Each rear wheel of a stock cage runs between two steel plates. Above the wheel an M8 bolt draws the plates together, and this part keeps them the right distance apart there.

- The plates' facing sides are 46 mm apart and parallel. One plate is 5 mm thick and the other 3 mm; each has a 9 mm hole for the bolt.
- From the bolt's axis it is 17 mm up to the frame and 20 mm to the tyre.
- The tightened bolt presses on the part with up to 10 kN.
- It gets spray and dirt from the wheel.
- 6,000 a year.

The part only has to carry compression round a bolt, so a piece of tube sawn to 46 mm does it. The length is what matters: at the axle the wheel's own sleeve holds the plates 46 mm apart, and a stay of another length would bend them as its bolt is tightened.

The tube is 14 mm outside with a 2.5 mm wall. Its 9 mm bore matches the plates' holes and lets the bolt pass easily. The wall's area is 90 mm², so 10 kN gives 111 MPa, under half the yield of S235. At this diameter it stays 13 mm clear of the tyre and 10 mm below the frame.

After sawing it is tumbled, because a burr under the plate would flatten in use and loosen the bolt, and then zinc plated.

The part in CadQuery (millimetres):

```python
"""Fork stay."""

import cadquery as cq

tube_d = 22
side_x = 350
plate_x = side_x + tube_d / 2  # facing side of the 5 mm plate, from the cage's middle
fork_x = 315
stay_d = 14
stay_wall = 2.5

length = plate_x - fork_x

result = (
    cq.Workplane("XY", origin=(0, 0, -length / 2))
    .circle(stay_d / 2)
    .circle(stay_d / 2 - stay_wall)
    .extrude(length)
)
```
